All the electrical connections of a belt-driven actuator enter through the plate that closes its motor housing. Datum: centre of the housing's open end, x and y across it.

- Housing: 70 × 66.5, corners 3; M3 threads at x ±30.5, y ±28.75.
- A circuit board stands in the housing with its back at x 29 and its parts toward −x. Its header, 44.4 long along y, fills x 19.3 to 30.2, with a latch 24.4 long out to x 16.8. The header's M2.5 screws are at x 21.8, y ±25.5.
- Two M12 connectors, fitted from inside: hexagon 15 across flats, 3 thick, for a 3 mm panel; 16 mm nuts outside. They must not turn.
- A status lamp: 6 mm stem, 7 mm square head.
- An M4 earth screw inside.
- Plugs are pulled and knocked daily.
- 600 a year.

Connectors that are pulled daily need a stiff plate, so this one is 10 mm of 6061, milled from both sides.

Each M12 connector sits in an 18 × 15.2 mm pocket that leaves a 3 mm panel. The pocket's long sides hold the 15 mm hexagon, so it can't turn when the outside nut is tightened. The connectors are at x −12.5, y ±18, which keeps their nuts clear of the header's window and of the lamp between them.

The window is 45 × 11.5 mm with a step for the latch, 0.3 mm clear all round. The header screws to the plate, so pulls on its plug reach the metal and not the board.

The M2.5 and M4 holes are blind. The deepest, for the earth screw, leaves 1.5 mm. The M3 heads are sunk 4 mm, below the face. The lamp presses into a 6 mm hole.

The model, in FreeCAD:

```python
"""End plate. The housing's centre is at x 70, y 33.75. z = 0 is the inside face, on the housing's end; the front, at z = -10, is the outside."""

import FreeCAD as App
import Part
from FreeCAD import Vector

PITCH = {2.5: 0.45, 3: 0.5, 4: 0.7, 5: 0.8}
CLEAR = {2.5: 2.9, 3: 3.4, 4: 4.5}
COUNTERBORE = {3: 6.2, 4: 7.5}
LEAD_IN = 0.5
CORNER = 1  # the chamfer round the plate's outside face is half of this
FOOT = 0.5  # y of the housing's lower side; CAN_H is the y of its upper side
PLATE_T = 10  # the plate's thickness
PLATE_SINK = 4
CAN_W, CAN_H, CAN_R, CAN_X, CAN_INSET = 70, 67, 3, 70, 4.5
CAN_Y = (FOOT + CAN_H) / 2  # its middle
CAN_SCREWS = [(CAN_X + s * (CAN_W / 2 - CAN_INSET), y) for y in (FOOT + CAN_INSET, CAN_H - CAN_INSET) for s in (-1, 1)]
FOLDED_BOARD_X = 99  # the header's legs end 2 short of the cover's wall
FOLDED_PORTS = {"power": (57.5, CAN_Y + 18), "encoder": (57.5, CAN_Y - 18)}
LAMP_AT = (71, CAN_Y)
LAMP_D = 6
END_EARTH = (42, 20)
PANEL_T = 3
EARTH_THREAD = 6.4
M12_HOLE = 12.2
M12_FLANGE_AF = 15
M12_SEAT = (18, M12_FLANGE_AF + 0.2, 3.5)  # length, width and corner of the pocket that keeps a flange from turning
SLOT_L, SLOT_W, SLOT_R, LATCH_L, LATCH_W, SLOT_DROP = 45, 11.5, 2, 25, 2.5, -1.5
EAR_PITCH = 51
EAR_H = 7.2
EAR_THREAD = 6
TOL = 1e-6


def rear(points, z):
    return [(Vector(x, y, z), Vector(0, 0, -1)) for x, y in points]


def front(points, z):
    return [(Vector(x, y, z), Vector(0, 0, 1)) for x, y in points]


def bore(part, places, d, depth):
    """Flat-bottomed holes, each from its place along its direction."""
    for point, direction in places:
        part = part.cut(Part.makeCylinder(d / 2, depth, point, direction))
    return part


def tapped(part, places, d, depth):
    """Blind threads, drilled three pitches deeper."""
    part = bore(part, places, d, depth)
    return bore(part, places, d - PITCH[d], depth + 3 * PITCH[d])


def counterbored(part, places, d, sink, through):
    part = bore(part, places, COUNTERBORE[d], sink)
    return bore(part, places, CLEAR[d], through)


def end_edges(part, z):
    """The edges that lie at height z."""
    return [e for e in part.Edges if abs(e.CenterOfMass.z - z) < TOL]


def slot_block():
    """The signal header's window: x along the board's edge, y away from the board's underside."""
    shoulder = SLOT_DROP + SLOT_W
    half, latch = SLOT_L / 2, LATCH_L / 2
    points = [
        (-half, SLOT_DROP),
        (half, SLOT_DROP),
        (half, shoulder),
        (latch, shoulder),
        (latch, shoulder + LATCH_W),
        (-latch, shoulder + LATCH_W),
        (-latch, shoulder),
        (-half, shoulder),
        (-half, SLOT_DROP),
    ]
    outline = Part.Face(Part.makePolygon([Vector(x, y, 0) for x, y in points]))
    block = outline.extrude(Vector(0, 0, -PLATE_T))
    # the two inner corners, beside the latch, stay sharp
    corners = [
        e
        for e in end_edges(block, -PLATE_T / 2)
        if abs(abs(e.CenterOfMass.x) - latch) > TOL or abs(e.CenterOfMass.y - shoulder) > TOL
    ]
    return block.makeFillet(SLOT_R, corners)


def rounded(width, height, radius, depth, at=(0, 0)):
    """A block from z = 0 down, with its upright edges rounded."""
    x, y = at
    block = Part.makeBox(width, height, depth, Vector(x - width / 2, y - height / 2, -depth))
    return block.makeFillet(radius, end_edges(block, -depth / 2))


END_SLOT = App.Placement(Vector(FOLDED_BOARD_X, CAN_Y, 0), App.Rotation(Vector(0, 0, 1), 90))
END_EARS = [(FOLDED_BOARD_X - EAR_H, CAN_Y + s * EAR_PITCH / 2) for s in (-1, 1)]


def connector_seats(part, points):
    """From an end plate's inside: for each M12 connector, a pocket for its hexagon and a hole for its thread."""
    length, width, corner = M12_SEAT
    for x, y in points:
        part = part.cut(rounded(length, width, corner, PLATE_T - PANEL_T, (x, y)))
        rim = [
            e
            for e in end_edges(part, 0)
            if abs(e.CenterOfMass.x - x) < length / 2 + TOL and abs(e.CenterOfMass.y - y) < width / 2 + TOL
        ]
        part = part.makeChamfer(LEAD_IN, rim)
    return bore(part, rear(points, 0), M12_HOLE, PLATE_T)


plate = rounded(CAN_W, CAN_H - FOOT, CAN_R, PLATE_T, (CAN_X, CAN_Y))
plate = plate.makeChamfer(CORNER / 2, end_edges(plate, -PLATE_T))
plate = plate.cut(slot_block().transformed(END_SLOT.toMatrix()))
plate = connector_seats(plate, FOLDED_PORTS.values())
plate = bore(plate, front([LAMP_AT], -PLATE_T), LAMP_D, PLATE_T)
plate = tapped(plate, rear(END_EARS, 0), 2.5, EAR_THREAD)
plate = counterbored(plate, front(CAN_SCREWS, -PLATE_T), 3, PLATE_SINK, PLATE_T)
plate = tapped(plate, rear([END_EARTH], 0), 4, EARTH_THREAD)

result = plate
Part.show(result)
```
